- Closes the gear room along one side of a sewer crawler's hull and carries the outer ends of its axles and idlers.
- Datum: the middle axle's centre on the hull's side face. The face runs from 220 mm ahead to 216 mm behind, 50 mm up and down, with R8 corners.
- The hull has a cord seal round the gears and, outside it, M4 threads 39 mm above and below centre, at 41.25, 123.75 and 207 mm ahead and behind.
- Three axles, at 0 and ±165 mm: bearings of 42 mm outside diameter, standing 4 to 16 mm out from the face. A seal flange holds the outermost 6 mm of each, with four M4 screws on a 56 mm circle.
- Two idler pins, 12 mm, at ±82.5 mm, reaching 5 mm past the face.
- Loads: up to 1.3 kN per axle bearing, about 560 N per idler pin.
- Sewage outside, 1 bar; dry gas inside.
- 300 a year.

The plate is a lid and a bearing carrier at once, so it needs stiffness and true positions more than strength. I mill it from 6061-T6 and anodise it.

The flange takes the outermost 6 mm of each bearing, which sets the plate at 10 mm. The three 42 mm bores go right through, with a 0.5 mm lead-in on the inner side, because the plate slides on over bearings already on their axles.

Every other hole inside the seal line stays blind. The idler seats are 6 mm deep and leave 4 mm of metal; 560 N on 12 x 5 mm of pin is 9 MPa. The flange threads are 6.2 mm deep, and their core holes stop at 7.6 mm.

The twelve cover screws sit outside the seal, so their holes may pass through. Their heads sink 4.2 mm, leaving 5.8 mm beneath. A 3 mm chamfer breaks the outer edge.

The model, in build123d:

```python
"""Side plate."""

from build123d import *

PITCH = {1.6: 0.35, 2: 0.4, 2.5: 0.45, 3: 0.5, 4: 0.7, 5: 0.8, 6: 1, 8: 1.25}  # ISO 261 coarse
CLEAR = {1.6: 1.8, 2: 2.4, 2.5: 2.9, 3: 3.4, 4: 4.5, 5: 5.5, 6: 6.6, 8: 9}  # ISO 273 medium
LEAD_IN = 0.5
AXLE_PITCH = 165
AXLE_YS = (-AXLE_PITCH, 0, AXLE_PITCH)
IDLER_YS = (-AXLE_PITCH / 2, AXLE_PITCH / 2)
HULL_Z = 50
HULL_NOSE = -220
HULL_TAIL = 216
HULL_R = 8
SIDE_T, SIDE_CHAMFER = 10, 3
SIDE_SCREWS = [(y, z) for y in (-207, *(k * AXLE_PITCH / 4 for k in (-3, -1, 1, 3)), 207) for z in (-39, 39)]
OUTER_BEARING = (20, 42, 12, 27)
IDLER_BEARING = (12, 28, 8, 17.1)
FLANGE_PCD = 56
UP, DOWN = (Align.CENTER, Align.CENTER, Align.MIN), (Align.CENTER, Align.CENTER, Align.MAX)


def facing(point, way, side=None):
    """A place whose z points along way, and whose x along side."""
    return Location(Plane(point, x_dir=side, z_dir=way))


def round_about(diameter, count, start=0, z=0):
    return [Pos(0, 0, z) * Rot(0, 0, start + 360 * k / count) * Pos(diameter / 2, 0, 0) for k in range(count)]


def outline(*points):
    """A closed sketch through points; a third number rounds that corner."""
    with BuildSketch() as sketch:
        with BuildLine():
            Polyline(*[p[:2] for p in points], close=True)
        make_face()
        for x, y, radius in (p for p in points if len(p) == 3):
            fillet(sketch.vertices().sort_by_distance((x, y, 0))[0], radius)
    return sketch.sketch


def bored(places, d, depth):
    with Locations(*places):
        Cylinder(d / 2, depth, align=DOWN, mode=Mode.SUBTRACT)


def seated(places, d, depth):
    """A bore with a lead-in."""
    bored(places, d, depth)
    with Locations(*places):
        Cone(d / 2, d / 2 + LEAD_IN, LEAD_IN, align=DOWN, mode=Mode.SUBTRACT)


def tapped(places, d, depth, pitch=None):
    """Blind threads; the core hole runs two pitches further."""
    pitch = pitch or PITCH[d]
    bored(places, d, depth)
    bored(places, round(d - pitch + 0.001, 1 if d > 3 else 2), depth + 2 * pitch)


def counterbored(places, d, depth, head, above=30):
    """Clearance holes below the places, and room for the heads above them."""
    bored(places, CLEAR[d], depth)
    with Locations(*places):
        Cylinder(head / 2, above, align=UP, mode=Mode.SUBTRACT)


def rounded(u, v, radius):
    return outline(*[(a, b, radius) if radius else (a, b) for a, b in ((u[0], v[0]), (u[1], v[0]), (u[1], v[1]), (u[0], v[1]))])


def both(half):
    return -half, half


def hull_side():
    return rounded((HULL_NOSE, HULL_TAIL), both(HULL_Z), HULL_R)


with BuildPart() as plate:
    extrude(hull_side(), SIDE_T)
    chamfer(plate.faces().sort_by(Axis.Z)[-1].edges(), SIDE_CHAMFER)
    axles = [Pos(y, 0, SIDE_T) for y in AXLE_YS]
    seated([facing((y, 0, 0), (0, 0, -1)) for y in AXLE_YS], OUTER_BEARING[1], SIDE_T)  # the plate slides on over the bearings
    tapped([axle * p for axle in axles for p in round_about(FLANGE_PCD, 4, 45)], 4, 6.2)
    counterbored([Pos(y, z, SIDE_T - 4.2) for y, z in SIDE_SCREWS], 4, SIDE_T, 8)
    seated([facing((y, 0, 0), (0, 0, -1)) for y in IDLER_YS], IDLER_BEARING[0], 6)  # seats of the idler pins

result = plate.part
```
